The hollow beam of a measuring machine is open at both ends, and a sheet cover hangs behind it. One part per end closes the beam and holds the cover. Measure from the beam's centre line and underside.

- Beam: 130 mm deep, 248 mm high; floor 12 mm, roof 10 mm, side walls 7 mm.
- The cover's back is 154 mm behind the centre line. Its folded end has M4 nuts 138 mm back, at heights of 40 and 208 mm.
- Cover, cable trough and cables put about 30 N on each end.
- It is in plain view, at the height of an operator's face.
- 300 a year.

A flat plate does both jobs, because beam and cover end in the same plane. The 30 N act in that plane, where a plate 248 mm high is very stiff. Its 3 mm thickness is for flatness and feel, not for strength.

The beam's floor and roof leave the most metal round an M4 thread in their ends. So four holes lie on their mid-lines, at heights of 6 and 243 mm. Two more meet the cover's nuts. All are 4.5 mm, which lets the cover be shifted a little before it is tightened.

The plate runs from 71 mm in front of the centre line to the cover's back at 154 mm, and its corners have a 3 mm radius.

It is laser-cut from 5052 sheet, tumbled so that no edge is sharp, and powder-coated. One shape serves both ends.

The part in FreeCAD (millimetres):

```python
"""End plate."""

import FreeCAD as App
import Part
from FreeCAD import Vector

RIGHT = Vector(1, 0, 0)
BEAM_W = 130
BEAM_H = 248
BEAM_FLOOR = 12
BEAM_ROOF = 10
END_PLATE_T, BEAM_COVER_Y = 3, 154
CLEARANCE = {3: 3.4, 4: 4.5, 5: 5.5, 6: 6.6, 8: 9, 10: 11}

BEAM_HALF = BEAM_W / 2
END_PLATE_SCREWS = [(y, z) for y in (-54, 57) for z in (BEAM_FLOOR / 2, BEAM_H - BEAM_ROOF / 2)]
BEAM_COVER_SCREWS = [(BEAM_COVER_Y - 16, z) for z in (40, BEAM_H - 40)]

part = Part.makeBox(END_PLATE_T, BEAM_COVER_Y + BEAM_HALF + 6, BEAM_H, Vector(0, -BEAM_HALF - 6, 0))
part = part.makeFillet(3, [e for e in part.Edges if abs(e.Length - END_PLATE_T) < 1e-6])

for y, z in END_PLATE_SCREWS + BEAM_COVER_SCREWS:
    part = part.cut(Part.makeCylinder(CLEARANCE[4] / 2, END_PLATE_T + 1, Vector(-0.5, y, z), RIGHT))

result = part
Part.show(result)
```
